This part closes the back of a rehabilitation glove from wrist to knuckles and anchors the two straps that hold the hand in.

Datum: wrist axis at x = 0, fingers toward +x, palm toward +y, thumb toward +z.
- It sits on a hand plate with three seats, drilled for M2.5 screws from inside, at x/z 49/21, 47/-2.5 and 38/-25, y about -22 to -24.
- Elastic cords run beneath. Their eyes reach y = -27 near x = 53. From there the middle finger's cord, 2.7 mm thick when stretched (3.6 mm where a finger with flexor tone needs the stronger cord), runs forward at z = 10, and with the finger straight it passes x = 93 at y = -16.7. The knuckles lie at x = 65 to 81.
- Strap rivets, 3 mm: thumb side at x/y 21/-5 and 82/-5; little finger's side at about 18/-1 and 42/-2. Straps are up to 20 mm wide and pull up to 15 N (a 1 kg object and the hand).
- The thumb's support turns about an axis along z at x 24, y 2, from -2 to 38°, and must stay free.
- So must a 24 mm pivot ear round x 0, y 0 on the little finger's side.
- An M3 screw on the axis of the thumb's support clamps it, and takes a 2 mm key from outside.
- 25 a year.

A double-curved shell with seats at four odd angles, 25 times a year, is a job for powder printing in PA12. It is printed standing on its wrist edge.

The wall is 1.6 mm. Over the cord eyes the inside clears them by about 2 mm. At the front edge the middle finger's cord sets the height: the back of the last section, at x = 96, stands at y = -21.5, which puts the inside at about y = -20 over the cord and leaves about 2 mm, or 1.5 mm with the stronger cord. With that back 2 mm lower the inside would stand at y = -18.5 and leave 0.4 mm, which the cord's play in its eyes takes up, so it could rub on the edge; the stronger cord would touch it even without play. The shell runs forward to x = 93, past the knuckles, and its rear edge sweeps back along the sides to carry the wrist strap.

Each strap end gets a flat pad of 18 x 20 mm on the curved skin, so that the webbing lies flat under its rivet. The shell's rear edge cuts the wrist strap's two pads to about 16 mm across the webbing. Toward the palm, the pivot ear's relief and the shell's edge taper the little finger's one, to about 8 mm across at 5 mm past the rivet, and the slot for the thumb screw's key runs through the other. Under both rivet heads the pad is whole. Behind each pad an 8 mm boss gives the rivet a solid grip. Three 7 mm bosses inside take M2.5 inserts, so none of the shell's own screws shows from outside.

A notch on the thumb's side leaves its support free to swing. A 27 mm round relief clears the pivot ear by 1.5 mm all round. A 4 mm hole over the thumb's clamp screw, with a slot to the shell's edge, lets the key in; the wrist strap's tab lies over it, and is bent up first with the strap open.

The part in build123d (millimetres):

```python
"""Hand cover."""

import math
from collections import namedtuple
from functools import cache
from build123d import *

SEAT_GAP = 0.05  # between printed faces that lie on one another
CUFF_ROWS = [(-248, -48, -48, 48, 0, 2), (-215, -51, -51, 51, 0, 2), (-183, -52, -53, 53, 0, 2),
             (-150, -48, -51, 51, 0, 2), (-118, -43, -47, 47, 0, 2), (-85, -39, -44, 44, 0, 2),
             (-53, -36, -42, 42, 0, 2), (-20, -35, -42, 42, 0, 2), (12, -37, -44, 44, 0, 2)]
CUFF_BOSS_D = 7
PLATE_ROWS = [(-8, -29.5, -37.5, 37.5, 0, 2), (6, -30, -39, 39, 0, 2), (20, -28, -40.5, 40.5, 1, 2.2),
              (34, -25, -43, 42, 3, 2.7), (48, -22.5, -46, 44.5, 5, 3), (64, -20, -48, 46, 6, 3.1)]
COVER_ROWS = [(2, -38, -44, 52, 3, 2.2), (26, -36.5, -46, 55, 5, 2.3), (49, -31.5, -50.5, 55, 8, 2.7),
              (73, -25, -52, 54, 9, 2.8), (96, -21.5, -51, 50, 10, 3)]  # the last back clears the middle finger's cord
COVER_WALL = 1.6
COVER_OUTLINE = [(29, -42, 0), (20, -16, 60), (9, 5, 4), (40, 9, 20), (93, 8, 6), (93, -42, 0)]
THUMB_NOTCH = [(22, 30, 0), (27, 5, 3), (35, -2, 8), (48, -8, 12), (64, -4, 10), (68, 12, 0), (68, 30, 0)]
COVER_SCREWS = [(49, 21), (47, -2.5), (38, -25)]
WRIST_Z = 42
THUMB_PIVOT = (24, 2, 43)
WRIST_EAR_D = 24
BOSS_H = 5
STRAP_W = 20
STRAP_T = 1.5
TAB_T = 1
TAB_TAIL = 9
RIVET_HEAD_D = 8
RIVET_D = 3
RIVET_HOLE = 3.3
RIVET_GRIP = 5
RIVET_FLARE_D = 5
Strap = namedtuple("Strap", "on x turn lean tab_y end_y hang upper lower width shift end_rise", defaults=(STRAP_W, 0, 0))
STRAPS = {
    "Elbow strap": Strap("cuff", -153, 0, 0, 5, 6, 15, (12, 8, 41.5), (10, -9)),
    "Forearm strap": Strap("cuff", -37, 0, 0, -11, 2, 24, (4, 9, 33), (6, -12)),
    "Wrist strap": Strap("cover", 21, 32, 0, -5, 0, 21, (8, 12, 26), (12, -25), end_rise=1.2),
    "Palm strap": Strap("cover", 82, 18, 18, -5, 10, 30, (26.6, 28.6, 6.5), (38.6, -53.5), 10, -5, 1.2),  # narrow, and behind the palm's crease
}


def spot(place, x=0, y=0, z=0):
    return (place * Pos(x, y, z)).position


def way(place, x=0, y=0, z=0):
    return spot(place, x, y, z) - place.position


def rod(start, end, d, end_d=None):
    plane, length = Plane(start, z_dir=Vector(end) - Vector(start)), (Vector(end) - Vector(start)).length
    return Solid.make_cone(d / 2, end_d / 2, length, plane) if end_d else Solid.make_cylinder(d / 2, length, plane)


def peg(place, d, z0, z1):
    """A cylinder along the z of a place."""
    return rod(spot(place, z=z0), spot(place, z=z1), d)


def block(x, y, z, place=Location()):
    return place * Solid.make_box(x[1] - x[0], y[1] - y[0], z[1] - z[0], Plane((x[0], y[0], z[0])))


def outline(corners, plane=Plane.XY):
    """A polygon; a corner's third number is its radius."""
    with BuildSketch() as sketch:
        with BuildLine():
            Polyline([corner[:2] for corner in corners], close=True)
        make_face()
        for x, y, radius in (corner for corner in corners if len(corner) > 2 and corner[2]):
            fillet(sketch.vertices().sort_by_distance((x, y, 0))[0], radius)
    return plane * sketch.sketch


def turned(profile):
    """A solid about z from its half section (radius, z)."""
    with BuildPart() as part:
        revolve(outline(profile, Plane.XZ), Axis.Z)
    return part.part


def oval(row, grow):
    x, back, low, high, mid, fullness = row
    bulge = lambda v: math.copysign(abs(v) ** (2 / fullness), v) if abs(v) > 1e-9 else 0
    turns = [k * math.tau / 24 for k in range(24)]
    points = [(x, mid + (mid - back + grow) * bulge(math.cos(t)),
               (low + high) / 2 + ((high - low) / 2 + grow) * bulge(math.sin(t))) for t in turns]
    return Wire([Edge.make_spline([Vector(p) for p in points], periodic=True, parameters=list(range(len(points) + 1)))])


@cache
def skin(name, grow=0):
    """The full body that the cuff, the hand plate or the cover is cut from."""
    rows = {"cuff": CUFF_ROWS, "plate": PLATE_ROWS, "cover": COVER_ROWS}[name]
    return Solid.make_loft([oval(row, grow) for row in rows])


def surface(body, start, toward):
    """The place where a ray first meets a body, with z along the normal there."""
    point, normal = min(body.find_intersection_points(Axis(start, toward)), key=lambda hit: (hit[0] - Vector(start)).length)
    return Plane(point, z_dir=normal if normal.dot(Vector(toward)) < 0 else -normal).location


WRIST_PIVOTS = [Pos(0, 0, WRIST_Z), Pos(0, 0, -WRIST_Z) * Rot(X=180)]
PIVOTS = [*WRIST_PIVOTS, Pos(THUMB_PIVOT)]


def strap_plane(strap):
    """x toward the palm, y toward the thumb, z along the arm."""
    return Pos(strap.x, strap.tab_y, 0) * Rot(Z=strap.turn) * Pos(0, 0, 54) * Rot(Y=strap.lean) * Pos(0, -strap.tab_y, -54) * Plane.YZ.location


@cache
def strap_seats(name):
    """The flat seats of a strap's tab and of its fixed end, in its plane; x runs clockwise round the arm."""
    strap = STRAPS[name]
    plane, seats = strap_plane(strap), []
    for y, side in ((strap.tab_y, 1), (strap.end_y, -1)):
        hits = [plane.inverse() * surface(skin(strap.on), spot(plane, y, side * 100, z), way(plane, y=-side))
                for z in (0, -STRAP_W / 2, STRAP_W / 2)]
        normal = way(hits[0], z=1)
        height = side * (max(side * hit.position.Y for hit in hits) + 0.2 + strap.end_rise * (side < 0))
        seats.append(Pos(y, height, 0) * Rot(Z=math.degrees(math.atan2(normal.Y, normal.X)) - 90))
    return seats


TAB_TOP = 1.5 * TAB_T + SEAT_GAP


def rivet_places(name):
    """Under the heads, z outward."""
    tab, end = strap_seats(name)
    return [strap_plane(STRAPS[name]) * seat * Pos(0, height, shift) * Rot(X=-90)
            for seat, height, shift in ((tab, TAB_TOP + TAB_T / 2, 0), (end, STRAP_T, STRAPS[name].shift))]


def strap_pads(on):
    pads = []
    for name in (name for name, strap in STRAPS.items() if strap.on == on):
        for seat in strap_seats(name):
            with BuildPart() as pad:
                with BuildSketch(Plane.XZ):
                    RectangleRounded(2 * TAB_TAIL, STRAP_W, 2)
                extrude(amount=6)
            pads.append(strap_plane(STRAPS[name]) * seat * pad.part)
    return pads


def rivet_bosses(on):
    places = [place for name, strap in STRAPS.items() if strap.on == on for place in rivet_places(name)]
    hole = turned([(0, 0), (RIVET_HOLE / 2, 0), (RIVET_HOLE / 2, 1 - RIVET_GRIP - (RIVET_HOLE - RIVET_D) / 2), (RIVET_FLARE_D / 2, -RIVET_GRIP),
                   (RIVET_FLARE_D / 2, -RIVET_GRIP - 3), (0, -RIVET_GRIP - 3)])
    return [peg(place, RIVET_HEAD_D, -RIVET_GRIP, -3) for place in places], [place * hole for place in places]


INSERT_HOLE = {2: 3, 2.5: 3.5, 3: 4}
INSERT_L = 4


@cache
def cover_seats():
    """On the outside of the hand plate, z out of the back of the hand."""
    return [Pos(surface(skin("plate"), (x, -60, z), (0, 1, 0)).position + Vector(0, -1, 0)) * Rot(X=90) for x, z in COVER_SCREWS]


bosses, holes = rivet_bosses("cover")
with BuildPart() as part:
    add(skin("cover"))
    add(strap_pads("cover"))
    add(skin("cover", -COVER_WALL), mode=Mode.SUBTRACT)
    extrude(outline(COVER_OUTLINE), 70, both=True, mode=Mode.INTERSECT)
    extrude(outline(THUMB_NOTCH, Plane.XY.offset(20)), 50, dir=(0, 0, 1), mode=Mode.SUBTRACT)
    # Room for the cuff's lower ear, and a notch for the key of the thumb's clamp screw
    add([peg(WRIST_PIVOTS[1], WRIST_EAR_D + 3, -BOSS_H, 20), peg(PIVOTS[2], 4, 0, 20), block((-2, 2), (0, 9), (0, 20), PIVOTS[2])],
        mode=Mode.SUBTRACT)
    add(bosses + [peg(seat, CUFF_BOSS_D, 0, 30) & skin("cover", -COVER_WALL / 2) for seat in cover_seats()])
    add(holes + [peg(seat, INSERT_HOLE[2.5], -1, INSERT_L + 1) for seat in cover_seats()], mode=Mode.SUBTRACT)

result = part.part
```
